One part has to close a joint's motor and hold what sits above it. Heights are from the motor sleeve's top; positions are x, y from the axis.

- Sleeve: bore 115, four M3 threads at radius 63, from 22.5°
- Motor bearing: Ø52 × 7, from −2.5; it pushes upward
- Circuit board: underside at 25.5, M3 at (56.5, −12.3), (−36, 36), (±26, −43)
- Its hot transistors: 38 × 6.5 mm, centred at (0, −43), 6 W, through a 1 mm pad squeezed to 0.8
- Cap: M3 at radius 61; height 55.5 at ±30°, 50 at ±90°, 44.4 at ±150°
- Brake star: spins at 7.3 to 9.3, radius 33.3
- Shaft's circlip: at 12.5 to 14.25, needs radius 25.1 to be fitted
- Brake pin: Ø6 at (0, 32.5), drops 3 mm into the star, 148 N sideways; bush Ø8 × 8
- Solenoid over it: M10 × 0.75 nose, seat at 23
- Three 3 mm motor wires rise at (−33, −28)

6,000 a year.

So many posts at different heights would be slow to mill, and at 6,000 a year a die pays. I cast it in A380 as a 4.1 mm plate with everything standing on it, drafted 1° so that it leaves the die.

Bearing seat and spigot are then turned in one holding, so the shaft runs true to the motor. The seat ends in a ledge that takes the bearing's push. Ten posts, 6.5 mm at the top, carry board and cap. A solid wall rises to 0.8 mm below the board and leads the transistors' heat into the plate.

The pin's tower is Ø14.4, with a 22 mm wide buttress against the side load. Its bore takes the bush above the star, and a pocket below stops the pin. A slot cut to radius 34 lets the star pass with 0.7 mm to spare. The solenoid's seat is faced, and a slot through the plate lets the three wires up side by side.

The part in FreeCAD (millimetres):

```python
"""Large carrier. z = 0 is the housing's output face, and the motor sleeve's top is at z = 108."""

import math

import FreeCAD as App
import Part
from FreeCAD import Vector

REGISTER = 0.02
PRESS = 0.02
LEAD_IN = 0.5
STOCK = 0.6
PITCH = {3: 0.5}
CLEARANCE = {3: 3.4, 6: 6.6}
BEARING_W = 7
CARRIER_T, CARRIER_SPIGOT, POST_D = 3.5, 2.5, 6.5
STAR_T = 2
WASHER_T = 1.6
BRAKE_ANGLE = 90
PIN_D = 6
PIN_STROKE = 3
BUSH_D, BUSH_L, TOWER_D, BUTTRESS, STAR_SLOT_PAST, CLIP_CLEAR = 8, 8, 14.4, (22, 4), 1.5, 0.5
SOLENOID_NOSE = (10, 0.75, 4)
PAD_GAP = 0.8
EARTH_Y = -12.3
WIRE_D = {2.5: 3}  # over the insulation, by mm2: fine-stranded, thin wall, 150 deg C
WIRE_GAP = 0.2
HUB_TOP = 6
TAIL_STEP = 5.7
STAR_SLOT_Z = 6.5
CLIP_ROOM_TOP = 15.3
SOLENOID_Z = 23
BOARD_Z = 25.5
STAR_Z = TAIL_STEP + WASHER_T
PIN_TIP = STAR_Z + STAR_T + 0.5
CAP_TILT = 6
CAP_SEAT = 2.5

r = 75.5  # barrel
branch_z = 85
cap_top = 87  # above the branch's axis
cap_screw_r = 61
cap_angles = (30, 90, 150, 210, 270, 330)
scallop = (9, 8.5)  # width, depth
flange_z = 6
spline_t = 14
race_t = 30  # outer ring and brim
stator = (115, 70, 26, 7, 8.5)  # outside, bore, stack, end turns, stack above the front bearing
bearing = (6808, 40, 52)  # number, bore, outside
clip = (36, 1.75, 5.8, 4.2, 2.5, 50.2)  # DIN 471: groove, thickness, lug, back, hole, clear diameter
pin_r = 32.5  # the brake's pin from the axis
carrier_angle = 22.5
posts = ((-36, 36), (-26, -43), (26, -43))  # under the board, besides the one for the earth
stage = (43, 38, 6.5)  # the row of power transistors: from the axis, length, width
lead = (-33, -28)  # where the motor's three wires come up
motor_wire = 2.5  # mm2

seat_r = (bearing[2] + PRESS) / 2  # H7
race_z = flange_z + spline_t + 0.5
floor_z = race_z + race_t
front_z = floor_z + 5.5
stator_r = stator[0] / 2
stack_z = front_z + BEARING_W + stator[4]
stator_top = stack_z + stator[2] + stator[3]
sleeve_z = stator_top + 1 + CARRIER_SPIGOT
rear_z = sleeve_z - CARRIER_SPIGOT
clip_room_r = clip[5] / 2 + CLIP_CLEAR
boss_r = stator_r + 5.5
board_z = sleeve_z + BOARD_Z
lead_w = 3 * WIRE_D[motor_wire] + 4 * WIRE_GAP  # of the notch that takes the three side by side
lead_angle = math.degrees(math.atan2(lead[1], lead[0]))

UP, DOWN = Vector(0, 0, 1), Vector(0, 0, -1)


def tan(angle):
    return math.tan(math.radians(angle))


def lean(height):
    return height * tan(1)


def polar(r, angle, z=0.0):
    return Vector(r * math.cos(math.radians(angle)), r * math.sin(math.radians(angle)), z)


def spaced(count, first=0.0):
    return [first + 360 * k / count for k in range(count)]


def turned(corners, angle=0):
    """A closed outline turned once round the z axis, starting at the angle.
    A corner is (x, z) or (x, z, fillet)."""
    spans = []
    for before, (x, z, *fillet), after in zip(corners[-1:] + corners[:-1], corners, corners[1:] + corners[:1]):
        here = Vector(x, 0, z)
        if fillet:
            radius = fillet[0]
            back = (Vector(before[0], 0, before[1]) - here).normalize()
            on = (Vector(after[0], 0, after[1]) - here).normalize()
            half = back.getAngle(on) / 2
            leg = radius / math.tan(half)
            middle = here + (back + on).normalize() * (radius / math.sin(half) - radius)
            spans.append((here + back * leg, middle, here + on * leg))
        else:
            spans.append((here,))
    edges = []
    for last, span in zip(spans[-1:] + spans[:-1], spans):
        edges.append(Part.LineSegment(last[-1], span[0]).toShape())
        if len(span) == 3:
            edges.append(Part.Arc(*span).toShape())
    face = Part.Face(Part.Wire(edges))
    return face.revolve(Vector(0, 0, 0), UP, 360).rotated(Vector(0, 0, 0), UP, angle)


def boss(at, foot_r, top_r, height):
    """A cone that stands at a point, with its seam toward the z axis."""
    cone = Part.makeCone(foot_r, top_r, height)
    cone.Placement = App.Placement(at, App.Rotation(UP, math.degrees(math.atan2(at.y, at.x)) + 180))
    return cone


def slot(centres, foot_r, top_r, height):
    """A slot along x, with leaning walls."""
    x = centres / 2
    section = Part.makePolygon([
        Vector(-x, -foot_r, 0), Vector(-x, foot_r, 0), Vector(-x, top_r, height),
        Vector(-x, -top_r, height), Vector(-x, -foot_r, 0)])
    middle = Part.Face(section).extrude(Vector(centres, 0, 0))
    end = Part.makeCone(foot_r, top_r, height, Vector(x, 0, 0), UP, 180).rotated(Vector(x, 0, 0), UP, -90)
    return middle.multiFuse([end, end.rotated(Vector(0, 0, 0), UP, 180)]).removeSplitter()


def tapped(at, d, pitch, thread, depth):
    """A drilled and threaded hole, downward."""
    core = round(d - pitch, 2)
    return turned([(0, 0.5), (d / 2, 0.5), (d / 2, -thread), (core / 2, -thread),
                   (core / 2, -depth), (0, -depth - 0.3 * core)]).translated(at)


def crown_size():
    """Radius of the cap's top, and how far its dome falls there."""
    return 0.88 * r, 0.04 * r


def cap_seats():
    """Where the head of each cap screw bears."""
    spots = [polar(cap_screw_r, a) for a in cap_angles]
    return [p + UP * round(branch_z + cap_top + p.x * tan(CAP_TILT) - crown_size()[1] - scallop[1], 1) for p in spots]


def brake_place(x, z):
    """From the brake pin's axis, level with the top of the stator sleeve."""
    return (App.Placement(Vector(0, 0, 0), App.Rotation(UP, BRAKE_ANGLE))
            * App.Placement(Vector(pin_r + x, 0, sleeve_z + z), App.Rotation()))


def board_edge():
    """The board's straight side, past which the harness goes down."""
    return stator_r + 3


def board_seats():
    """The first takes the earth's lugs."""
    return [Vector(x, y, board_z) for x, y in ((board_edge() - 4, EARTH_Y), *posts)]


def post_tops():
    return board_seats() + [seat + DOWN * CAP_SEAT for seat in cap_seats()]


def lead_place(x, z):
    """From the middle one of the motor's wires where it has come up, with x outward."""
    return (App.Placement(Vector(lead[0], lead[1], z), App.Rotation(UP, lead_angle))
            * App.Placement(Vector(x, 0, 0), App.Rotation()))


def lead_foot():
    """How far inward of that the wires leave the stator's end turns."""
    return max(0, math.hypot(*lead) - stator_r + 4)


def carrier_casting():
    """A plate with the rear bearing's hub, the brake's tower, a wall that takes the heat of the power transistors, and posts for board and cap."""
    z, seat, rim = sleeve_z, bearing[2] / 2, stator_r + 3.3
    under, top, ledge = z - STOCK, z + CARRIER_T, rear_z + BEARING_W - STOCK
    tower = SOLENOID_Z + STOCK - CARRIER_T
    joint = 33  # between hub and plate

    hub = turned([
        (seat - STOCK + 0.1, rear_z), (seat + 3.2, rear_z), (seat + 3.6, under, 0.8), (joint, under), (joint, top),
        (seat + 3.4, top, 0.8), (seat + 3, z + HUB_TOP), (seat - 2.3, z + HUB_TOP),
        (seat - 2.5, ledge), (seat - STOCK - 0.3, ledge)], BRAKE_ANGLE)
    plate = turned([
        (joint, under), (stator_r - 3.2, under, 0.8), (stator_r - 2.8, rear_z), (stator_r + STOCK - 0.2, rear_z),
        (stator_r + STOCK, under), (rim, under), (rim - 0.25, top), (joint, top)], lead_angle)

    pieces = [plate]
    pieces += [boss(polar(boss_r, a, under), 4.1, 3.85, top - under) for a in spaced(4, carrier_angle)]
    pieces += [boss(polar(cap_screw_r, a, under), 5.1, 4.85, top - under) for a in cap_angles]
    pieces += [boss(Vector(p.x, p.y, under), 4.3, 4.05, top - under) for p in board_seats()]
    for p in post_tops():
        pieces.append(boss(Vector(p.x, p.y, top), POST_D / 2 + lean(p.z - top), POST_D / 2, p.z - top))

    height = BOARD_Z - PAD_GAP - CARRIER_T
    wall = slot(stage[1] - stage[2], stage[2] / 2 + lean(height), stage[2] / 2, height)
    pieces.append(wall.translated(Vector(0, -stage[0], top)))

    tower_cone = Part.makeCone(TOWER_D / 2 + lean(tower), TOWER_D / 2, tower)
    tower_cone.Placement = brake_place(0, CARRIER_T)
    pieces.append(tower_cone)

    height = PIN_TIP + BUSH_L - CARRIER_T
    buttress = slot(BUTTRESS[0] - BUTTRESS[1], BUTTRESS[1] / 2 + lean(height), BUTTRESS[1] / 2, height)
    buttress.Placement = (brake_place(TOWER_D / 2 - BUTTRESS[1] / 2 - 0.5, CARRIER_T)
                          * App.Placement(Vector(0, 0, 0), App.Rotation(UP, 90)))
    pieces.append(buttress)

    casting = hub.multiFuse(pieces).removeSplitter()

    height = CARRIER_SPIGOT + CARRIER_T + 1
    notch = slot(20, lead_w / 2, lead_w / 2 + height * tan(2), height)
    notch.Placement = lead_place(10 - lead_foot(), rear_z - 0.5)
    return casting.cut(notch)


def carrier_seat_cuts():
    """Cut in one holding: bearing seat, then spigot and face."""
    seat, spigot = seat_r, stator_r - REGISTER / 2
    ledge, low = rear_z + BEARING_W, rear_z - 1
    return [
        turned([(0, low), (seat + LEAD_IN + 1, low), (seat, rear_z + LEAD_IN), (seat, ledge), (0, ledge)]),
        turned([(spigot - LEAD_IN - 1, low), (r, low), (r, sleeve_z), (spigot, sleeve_z),
                (spigot, rear_z + LEAD_IN)], lead_angle)]


def carrier_holes():
    screws = [Part.makeCylinder(CLEARANCE[3] / 2, CARRIER_T + 1, polar(boss_r, a, sleeve_z - 0.5))
              for a in spaced(4, carrier_angle)]
    return screws + [tapped(p, 3, PITCH[3], 8, 8 + 2 * PITCH[3]) for p in post_tops()]


def solenoid_hole():
    d, pitch, length = SOLENOID_NOSE
    return tapped(brake_place(0, SOLENOID_Z).Base, d, pitch, length + 1.5 * pitch, length + 3 * pitch)


TOWER_BORES = ((BUSH_D, PIN_TIP), (CLEARANCE[PIN_D], PIN_TIP - PIN_STROKE))


def tower_reliefs():
    """Round the axis, as radius, from, to: the slot through which the star's arms pass, and room for the circlip's lugs."""
    return (pin_r + STAR_SLOT_PAST, STAR_SLOT_Z, PIN_TIP), (clip_room_r, PIN_TIP, CLIP_ROOM_TOP)


cuts = carrier_seat_cuts()
for d, floor in TOWER_BORES:
    cuts.append(Part.makeCylinder(d / 2, SOLENOID_Z, brake_place(0, floor).Base))
# the solenoid's seat is faced
cuts.append(Part.makeCylinder(TOWER_D / 2 + 0.5, 2 * STOCK, brake_place(0, SOLENOID_Z).Base))
for relief_r, z0, z1 in tower_reliefs():
    cuts.append(Part.makeCylinder(relief_r, z1 - z0, Vector(0, 0, sleeve_z + z0)))
cuts += [*carrier_holes(), solenoid_hole()]

carrier = carrier_casting()
for cut in cuts:
    carrier = carrier.cut(cut)

result = carrier.removeSplitter()
Part.show(result)
```
